A 13 kg robotic mower reverses onto this base to charge, and the base also carries the dock's tower. Measure from the ground, and lengths from the parked rear axle. The tower's contacts are 164 mm high and must meet plates 154 mm above the underside of the mower's wheels. The rear wheels are 42 mm wide and run 205 mm to either side of the middle; two casters stand 112 mm to either side, 340 mm ahead. The tower's foot spans 298 to 223 mm behind the axle and 78 mm to either side, with its underside at 54 mm. Four screw bosses, 9 mm thick and 13 mm long, hang from it 256 and 282 mm behind the axle, 45 mm to either side; each takes a 4.2 × 16 mm thread-forming screw. The tower drains through a 6 mm hole in its foot, on the middle line 250 mm behind the axle. The base lies on wet lawn in sun and rain, within 900 × 650 mm, and must not shift when the contacts push back with up to 13 N. 20,000 are needed a year.

The contact heights put the wheels 10 mm above the ground. I make the deck 7.5 mm high and let studs of 2.5 mm carry the tyres; they also give grip when the deck is wet. They cover both wheel lanes and the area under the casters, and two staggered rows climb the entry ramp.

Injection-moulded PP suits this: it is tough and takes up no water. Plain PP turns brittle in the sun, so the grade must be UV-stabilised. The wall is 3 mm, so 4.5 mm remain below the deck. Ribs 2.2 mm thick fill that height down to the lawn, so the weight goes straight into the ground and the deck needn't span its full width.

At the rear the plate rises into a hollow pedestal for the tower. Four wells, 9.3 mm wide and 13 mm deep, take the bosses, and screws enter from below. A 7 mm hole drains the tower. Four 9 mm holes for ground pegs, each in a 20 mm well, keep the plate in place. Everything draws in one direction, so the mould needs no slides.

The model, in CadQuery:

```python
"""Dock plate."""

import math
from itertools import accumulate
import cadquery as cq

DECK = 10
WALL = 3
DRAFT = 1
LARGE = (4.2, 3.3, 4.7, 8.6)
PLATE = [((459, 0), (428, 0, 9.5), (424, 0, 9.5), (420, 0)), ((457, 90), (426, 85, 9.5), (422, 85, 9.5), (418, 85)),
         ((449, 185), (419, 168, 10), (415, 167, 10), (411, 166)), ((414, 262), (376, 230, 11), (373, 226, 11), (370, 222)),
         ((325, 293), (300, 254, 12), (300, 250, 12), (300, 245)), ((200, 294), (200, 255, 12), (200, 251, 12), (200, 246)),
         ((50, 294), (50, 255, 12), (50, 251, 12), (50, 246)), ((-100, 294), (-85, 257, 13), (-80, 250, 13), (-75, 244)),
         ((-205, 254), (-190, 235, 27), (-163, 226, 28), (-143, 215)), ((-295, 185), (-280, 175, 29), (-187, 160, 31), (-160, 150)),
         ((-338, 95), (-320, 92, 30), (-194, 80, 31), (-166, 75)), ((-347, 0), (-329, 0, 30), (-195, 0, 31), (-167, 0))]
STUD, STUD_HEIGHT, STUD_PITCH, STUD_LANE, STUD_FIELD = 6.5, 2.5, (14, 15), 140, 255
PEG_HOLES, PEG_HOLE = [(358, 204), (-243, 174)], (20, 9)
POST_X, POST_SEAM, POST_Y, POST_Z, POST_ROUND = (-298, -223), -241, 78, (54, 280), 12
POST_FOOT_SCREWS = [(-256, 45), (-282, 45)]
SPIGOT = (9, 13)
POST_DRAIN = 6


def slope(degrees):
    return math.tan(math.radians(degrees))


def both_sides(points):
    return [(x, side * y) for x, y in points for side in (1, -1)]


def between(table, x):
    """The value at x of a table of (x, value), along straight lines."""
    for (x0, a), (x1, b) in zip(table, table[1:]):
        if x <= x1:
            break
    return a + (b - a) * (x - x0) / (x1 - x0)


def refined(points, times):
    """A finer control polygon of the same cubic spline."""
    for _ in range(times):
        ring = [points[-1], *points, points[0]]
        points = [q for a, b, c in zip(ring, ring[1:], ring[2:]) for q in ((a + b * 6 + c) / 8, (b + c) / 2)]
    return points


def all_round(half):
    """A closed ring from its left half, nose first."""
    return [*half, *(cq.Vector(p.x, -p.y, p.z) for p in half[-2:0:-1])]


def outward(ring):
    """The level normals of a ring."""
    return [cq.Vector(b.y - a.y, a.x - b.x, 0).normalized() for a, b in zip([ring[-1], *ring], [*ring[1:], ring[0]])]


def pins(places, start, end, diameter, draft=0.6):
    """Bosses or holes with that diameter at start; they narrow by their draft towards end."""
    seats = cq.Workplane("XY", origin=(0, 0, start)).pushPoints(places)
    if not draft:
        return seats.circle(diameter / 2).extrude(end - start)
    length = abs(end - start)
    pin = cq.Solid.makeCone(diameter / 2, diameter / 2 - length * slope(draft), length,
                            cq.Vector(0, 0, 0), cq.Vector(0, 0, end - start))
    return seats.eachpoint(lambda loc: pin.moved(loc), True)


def ribs(centres, size, start, end):
    """Drafted ribs, size (x, y) at their root."""
    return cq.Workplane("XY", origin=(0, 0, start)).pushPoints(centres).rect(*size).extrude(end - start, taper=0.6)


def plate_rings(wall=0):
    """Edge, lip, crest (outside, inside) and deck of the plate."""
    edge, outside, inside, floor = ([cq.Vector(p) for p in column] for column in zip(*PLATE))
    ways = outward(all_round(edge))

    def shift(ring, out, up):
        return refined(all_round([p + way * out + cq.Vector(0, 0, up) for p, way in zip(ring, ways)]), 1)

    if wall:
        edge = [p - way * (3.4 - crest.z / 9) for p, way, crest in zip(edge, ways, outside)]
        return [shift(edge, -wall - 0.2, -1), shift(edge, -wall - 0.5, 1.2), shift(outside, -1, -wall), shift(inside, 1, -wall),
                shift(floor, 1, DECK - STUD_HEIGHT - wall)]
    return [shift(edge, 0, 0), shift(edge, -0.5, 3.6), shift(outside, 0, 0), shift(inside, 0, 0), shift(floor, 0, DECK - STUD_HEIGHT)]


def plate_body(wall=0):
    rings = [[cq.Edge.makeBezier([(a + b) / 2, b, (b + c) / 2]) for a, b, c in zip([ring[-1], *ring], ring, [*ring[1:], ring[0]])]
             for ring in plate_rings(wall)]
    bands = [cq.Face.makeRuledSurface(a, b) for low, high in zip(rings, rings[1:]) for a, b in zip(low, high)]
    bottom, top = (cq.Face.makeFromWires(cq.Wire.assembleEdges(ring)) for ring in (rings[0], rings[-1]))
    return cq.Workplane(obj=cq.Solid.makeSolid(cq.Shell.makeShell([bottom, *bands, top])).fix())


def post_foot(wall=0):
    rear, front = POST_X
    rows = [(24, 20), (31, 11), (35, 6), (40, 2.6), (46, 0.9), (POST_Z[0] - wall, 0.3)]
    sections = []
    for z, out in rows:
        by = out - wall * 1.15
        outline = cq.Sketch().rect(front - rear + 2 * by, 2 * (POST_Y + by)).vertices().fillet(POST_ROUND + by)
        sections.append(outline.moved(cq.Location(cq.Vector((rear + front) / 2, 0, z - wall * (z < 45) * 0.7))))
    return cq.Workplane("XY").placeSketch(*sections).loft(ruled=True)


def studs():
    """Rows along both wheel lanes, a field under the nose, and two staggered rows on the ramp."""
    edge, _, crest, _, floor = (refined(ring, 3) for ring in plate_rings())
    side = sorted((p.x, p.y) for p in floor if p.y >= 0)
    places = [(i * STUD_PITCH[0], (j + 0.5) * STUD_PITCH[1] - 0.5, DECK - STUD_HEIGHT, 0) for i in range(-10, 30) for j in range(16)]
    places = [(x, y, z, turn) for x, y, z, turn in places if (y > STUD_LANE or x > STUD_FIELD) and y + 6 < min(between(side, x - 6), between(side, x + 6))
              and math.dist((x, y), PEG_HOLES[0]) > PEG_HOLE[0] / 2 + 6]
    ramp = [(a + cq.Vector(0, 0, 3.6), b) for a, b in zip(edge, crest) if a.y >= 0 and a.x > STUD_FIELD]
    run = list(zip([0, *accumulate((b[0] - a[0]).Length for a, b in zip(ramp, ramp[1:]))], range(len(ramp))))
    for k in range(1, int(run[-1][0] / 9.5)):
        t = between(run, (k - 0.5) * 9.5)
        foot, head = (p + (q - p) * (t % 1) for p, q in zip(ramp[int(t)], ramp[int(t) + 1]))
        at = foot + (head - foot) * (0.3 if k % 2 else 0.66)
        places.append((at.x, at.y, at.z, math.degrees(math.atan2((foot - head).y, (foot - head).x))))
    stud = cq.Workplane("XY", origin=(0, 0, -1.2)).rect(STUD, STUD).extrude(STUD_HEIGHT + 1.2, taper=6).val()
    return cq.Workplane("XY").newObject([
        stud.moved(cq.Location(cq.Vector(x, side * y, z - 0.3 * bool(turn)), cq.Vector(0, 0, 1), side * turn))
        for x, y, z, turn in places for side in (1, -1)])


SPIGOT_Z, POST_DRAINS = POST_Z[0] - SPIGOT[1], [(POST_SEAM - 9, 0)]


def plate_blank():
    """The plate without its studs."""
    pegs, (well, hole), underside, top = both_sides(PEG_HOLES), PEG_HOLE, DECK - STUD_HEIGHT - WALL, POST_Z[0]
    feet = both_sides(POST_FOOT_SCREWS)
    shell = plate_body().union(post_foot()).cut(plate_body(WALL)).cut(post_foot(WALL))

    post_ribs = ribs([(sum(POST_X) / 2, y + u) for _, y in both_sides(POST_FOOT_SCREWS[:1]) for u in (-8, 8)],
                     (POST_X[1] - POST_X[0] + 40, 2.2), top - 2, top - 19).intersect(post_foot(WALL / 2))
    inside = (
        ribs([(x, 0) for x in range(-70, 330, 56)], (2.2, 456), underside + 1, 0)
        .union(ribs([(132.5, y) for y in (-180, -112, 0, 112, 180)], (505, 2.2), underside + 1, 0))
        .union(post_ribs)
        .union(pins(pegs[:2], underside + 1, 0, well + 6))
        .union(pins(pegs[2:], 28, 0, well + 6))
        .union(pins(feet, top - 1, SPIGOT_Z - WALL, SPIGOT[0] + 6.4))
    )
    return (
        shell.union(inside)
        .cut(pins(pegs, WALL, 35, well - 0.6, -DRAFT))
        .cut(pins(pegs, -1, WALL, hole, 0))
        .cut(pins(feet, top, SPIGOT_Z, SPIGOT[0] + 0.3))
        .cut(pins(feet, SPIGOT_Z, SPIGOT_Z - 4, LARGE[2], 0))
        .cut(pins(POST_DRAINS, top + 1, top - 4, POST_DRAIN + 1, 0))
    )


result = plate_blank().union(studs())
```
